The right side of a robot's camera head needs a closing wall that also carries one end of the tilt shaft and a circuit board. With x backward and z up from the tilt axis, the open body spans x = -78 to 166 and z = -133 to 76 mm; it has M4 threads at (-37, -125), (144, -125), (157, 7), (70, 68), (-50, 48) and (-61, -41), and 4 mm pins standing out 5.5 mm at (7, 68) and (158, -58). The shaft brings a 25 x 37 x 7 bearing, flush with the joint face, and a 25 x 35 x 7 seal outside it; a turning flange beyond starts 16 mm from the joint face. The 100 x 76 mm board stands on four M3 spacers, 90 x 66 apart, centred at (90, -40). A shove puts 300 N outward along the shaft; it works in rain, with its joint bedded in liquid gasket, and 200 are needed a year.

The wall needs bosses, a pocket and an accurate bore, at only 200 a year. Investment casting in A356 gives the shape without a costly die, and milling finishes the bore and joint face.

It is 15 mm thick, enough for bearing and seal in line. A pocket 10 mm deep leaves a 5 mm wall and saves weight. The bearing has 0.02 mm of play in its bore, so the cheek slides off without force through the balls. The step down to the seal's bore takes the 300 N at under 5 MPa.

The pin at (7, 68) fits a round hole and locates the cheek. The other sits in a slot 5 mm long that points at the first, so it stops rotation only and the pins' spacing may vary.

Screw heads sink into 8 mm counterbores. Four small posts in the pocket carry the board's M3 threads. The outer edge has a 5 mm chamfer, and the rear of the outside face is set back by 1.5 mm, which leaves a 3.5 mm wall there.

The part in build123d (millimetres):

```python
"""Right cheek.

Places count from the robot's origin on the floor: the tilt axis runs along y at x = -212, z = 920, and the joint face lies at y = 80, with the outside toward +y.
"""

import math
from build123d import *

PITCH = {2.5: 0.45, 3: 0.5, 4: 0.7, 5: 0.8, 6: 1, 8: 1.25, 10: 1.5}
CLEAR = {2.5: 2.9, 3: 3.4, 4: 4.5, 5: 5.5, 6: 6.6, 8: 9, 10: 11}
BEARINGS = {"6205": (25, 33.6, 52, 15), "6805": (25, 28.8, 37, 7), "608": (8, 12.5, 22, 7), "idler": (17, 24, 40, 35)}  # bore, inner ring, outside, width
SLIP = 0.02
PRESS = 0.01
LEAD_IN = 0.5
COUNTERBORE = {4: 8, 5: 10}
HEAD_BOARD = (100, 76)
HEAD_BOARD_AT = (-122, 880)
BOARD_T = 1.6
BOARD_EDGE = 5
STANDOFF_L = 8
PAN_X = -182
TILT_X, TILT_Z = -212, 920
BODY_LOW, BODY_Y, BODY_WALL, BODY_FLOOR, CHEEK_T, CHEEK_EDGE, BOSS_D = 787, 80, 4, 8, 15, 5, 11
BODY_OUTLINE = [(-257, BODY_LOW, 10), (-62, BODY_LOW, 10), (-46, 850, 20), (-46, 935, 30), (-130, 996, 40), (-290, 996, 76), (-290, 882, 60), (-257, 850, 6)]
CHEEK_STEP, CHEEK_STEP_T = [(-44, 762), (-101, 847, 32), (-101, 1010)], 1.5  # a cheek's face is set back behind this line
CHEEK_SCREWS = [(-249, 795), (-68, 795), (-55, 927), (-142, 988), (-262, 968), (-273, 879)]
CHEEK_DOWELS = [(-54, 862), (-205, 988)]
DOWEL_D = 4
DOWEL_DEPTH = 7
STANDOFF_TAP = (3, 7)
DOWEL_SLOT = 5  # the upper dowel locates a cheek; the rear one clocks it, in a slot of this length that points at the upper
TILT_CORE = 32
TILT_SEAL = (25, 35, 7)
LUG_Y = (23, 33)
CAST_R = 0.8
DOWN = (Align.CENTER, Align.CENTER, Align.MAX)
X, Y, Z = Vector(1, 0, 0), Vector(0, 1, 0), Vector(0, 0, 1)
BOTH = (-1, 1)
FLIP = Rot(180, 0, 0)


def at(point, z=Z, x=None):
    """A place whose z axis points along z."""
    return Plane(origin=point, z_dir=z, x_dir=x or (Y if abs(Vector(z).X) > 1e-6 else X)).location


def each(frames, places):
    return [frame * place for frame in frames for place in places]


def behind(places, depth):
    """The same places, sunk by depth and turned to face the other way."""
    return each(places, [Pos(0, 0, -depth) * FLIP])


def rounded_path(corners, close=False):
    """Lines through corners (u, v) or (u, v, radius), with an arc at each that has a radius."""
    points, spans = [Vector(c[0], c[1]) for c in corners], []
    for k, (corner, p) in enumerate(zip(corners, points)):
        a, b = (points[k - 1] - p).normalized(), (points[(k + 1) % len(points)] - p).normalized()
        half = math.radians(a.get_angle(b)) / 2
        r = corner[2] if len(corner) > 2 else 0
        spans.append([p + a * (r / math.tan(half)), p + (a + b).normalized() * (r / math.sin(half) - r), p + b * (r / math.tan(half))] if r else [p])
    edges = []
    for k, span in enumerate(spans):
        if len(span) == 3:
            edges.append(Edge.make_three_point_arc(*span))
        if close or k + 1 < len(spans):
            edges.append(Edge.make_line(span[-1], spans[(k + 1) % len(spans)][0]))
    return Wire(edges)


def outline(corners):
    area = sum(a[0] * b[1] - a[1] * b[0] for a, b in zip(corners, [*corners[1:], corners[0]]))
    return Face(rounded_path(corners if area > 0 else corners[::-1], close=True))


def grown(face, amount):
    edge = Face(face.outer_wire().offset_2d(amount))
    return edge if edge.normal_at().Z > 0 else -edge


def eased(face, radius):
    """A face with its sharp corners rounded."""
    def sharp(vertex):
        a, b = [edge.tangent_at(Vector(vertex)) for edge in face.edges() if vertex in edge.vertices()]
        return a.cross(b).length > 0.1

    return face.fillet_2d(radius, [vertex for vertex in face.vertices() if sharp(vertex)])


def stepped(steps, side=1, lead=LEAD_IN):
    """(radius, z) along a shaft (side 1) or a bore (-1) of steps, with a lead-in at each edge that stands out."""
    points = []
    for k, (d, z0, z1) in enumerate(steps):
        for z, way, j in ((z0, 1, k - 1), (z1, -1, k + 1)):
            free = not 0 <= j < len(steps) or side * (d - steps[j][0]) > 2 * lead
            points += [(d / 2 - side * lead, z), (d / 2, z + way * lead)][::way] if free else [(d / 2, z)]
    return points


def holes(places, d, depth):
    """Holes that run down the z axis of each place."""
    with Locations(*places):
        Cylinder(d / 2, depth, align=DOWN, mode=Mode.SUBTRACT)


def blind_taps(places, d, depth):
    """Threads of that depth, with the tap drill three pitches deeper."""
    holes(places, d, depth)
    holes(places, round(d - PITCH[d], 1), depth + 3 * PITCH[d])


def board_holes(size):
    return [Pos(i * (size[0] / 2 - BOARD_EDGE), j * (size[1] / 2 - BOARD_EDGE), BOARD_T) for i in BOTH for j in BOTH]


TILT = at((TILT_X, 0, TILT_Z), Y)
WORM_DRIVES = [Pos(PAN_X, 0, BODY_LOW + BODY_FLOOR), TILT * Pos(0, 0, -BODY_Y)]
CHEEKS = [at((TILT_X, s * BODY_Y, TILT_Z), Y * s, Z) for s in BOTH]
HEAD_BOARD_SEAT = at((HEAD_BOARD_AT[0], BODY_Y - STANDOFF_L, HEAD_BOARD_AT[1]), -Y)
BRACKET_SCREWS = [at((x, s * y, -BODY_FLOOR), -Z) for x, y in ((44, sum(LUG_Y) / 2), (50, 8)) for s in BOTH]
CHEEK_BOLTS = {s: [at((x, s * (BODY_Y + BODY_FLOOR), z), Y * s) for x, z in CHEEK_SCREWS] for s in BOTH}
DOWELS = {s: [at((x, s * BODY_Y, z), Y * s) for x, z in CHEEK_DOWELS] for s in BOTH}
DOWEL_SLOTS = {s: at(rear.position, -Y * s, upper.position - rear.position) for s, (rear, upper) in DOWELS.items()}


def body_room():
    """The room inside the head's body, in x and z, with the bosses of the cheeks' screws."""
    with BuildSketch() as room:
        add(grown(outline(BODY_OUTLINE), -BODY_WALL))
        with Locations((PAN_X, BODY_LOW)):
            Rectangle(400, 2 * BODY_FLOOR, mode=Mode.SUBTRACT)
        with Locations(*CHEEK_SCREWS, *CHEEK_DOWELS):
            Circle(BOSS_D / 2 + 0.5, mode=Mode.SUBTRACT)
    return eased(room.faces().sort_by(SortBy.AREA)[-1], 1.5)


def cast_pocket(face, way, depth):
    """A pocket with a fillet round its floor."""
    pocket = Solid.extrude(face, way * depth)
    add(pocket.fillet(CAST_R, pocket.faces().sort_by(Axis((0, 0, 0), way))[-1].edges()), mode=Mode.SUBTRACT)


def cheek_posts(side):
    """Where a cheek carries the tilt drive (left) or the head board (right), looking inward."""
    places = each(WORM_DRIVES[1:], BRACKET_SCREWS) if side < 0 else each([HEAD_BOARD_SEAT], board_holes(HEAD_BOARD))
    return [at((p.position.X, side * BODY_Y, p.position.Z), -Y * side) for p in places]


def cheek_casting(side, stock=0):
    inner = Plane.XZ.offset(-side * (BODY_Y - stock))
    with BuildPart() as casting:
        extrude(inner * outline(BODY_OUTLINE), CHEEK_T + stock, dir=Y * side)
        chamfer(casting.faces().sort_by(Axis((0, 0, 0), Y * side))[-1].edges(), CHEEK_EDGE)
        with BuildSketch(inner) as room:
            add(body_room())
            with Locations((TILT_X, TILT_Z)):
                Circle(23, mode=Mode.SUBTRACT)
            with Locations(*[(p.position.X, p.position.Z) for p in cheek_posts(side)]):
                Circle(6 if side < 0 else 4, mode=Mode.SUBTRACT)
        cast_pocket(room.sketch.faces().sort_by(SortBy.AREA)[-1], Y * side, CHEEK_T + stock - BODY_WALL - 1)
        holes([TILT * Pos(0, 0, 100)], TILT_CORE, 200)
    return casting.part


def cheek_screws(side):
    return CHEEK_BOLTS[side] + (each(WORM_DRIVES[1:], BRACKET_SCREWS) if side < 0 else [])


side = 1

bore = CHEEKS[side > 0]
seats = [(BEARINGS["6805"][2] + SLIP, 0, BEARINGS["6805"][3]), (TILT_SEAL[1] - PRESS, BEARINGS["6805"][3], CHEEK_T)]
screws = cheek_screws(side)
with BuildPart() as part:
    add(cheek_casting(side))
    revolve(bore * (Plane.XZ * outline([(0, 0), *stepped(seats, -1)[:3], (seats[1][0] / 2, seats[1][1]), *stepped(seats, -1)[-2:], (0, CHEEK_T)])), Axis(bore), mode=Mode.SUBTRACT)
    step = outline([*CHEEK_STEP, (0, CHEEK_STEP[-1][1]), (0, CHEEK_STEP[0][1])])
    extrude(Plane.XZ.offset(-side * (BODY_Y + CHEEK_T)) * step, CHEEK_STEP_T, dir=-Y * side, mode=Mode.SUBTRACT)
    holes(screws, CLEAR[4], BODY_FLOOR)
    holes(behind(screws, 0), COUNTERBORE[4], CHEEK_T)
    holes(behind(DOWELS[side][1:], 0), DOWEL_D, DOWEL_DEPTH)
    with BuildSketch(Plane(DOWEL_SLOTS[side])) as slot:
        SlotOverall(DOWEL_SLOT, DOWEL_D + SLIP)
    extrude(slot.sketch, -DOWEL_DEPTH, mode=Mode.SUBTRACT)
    if side > 0:
        blind_taps(cheek_posts(side), *STANDOFF_TAP)

result = part.part
```
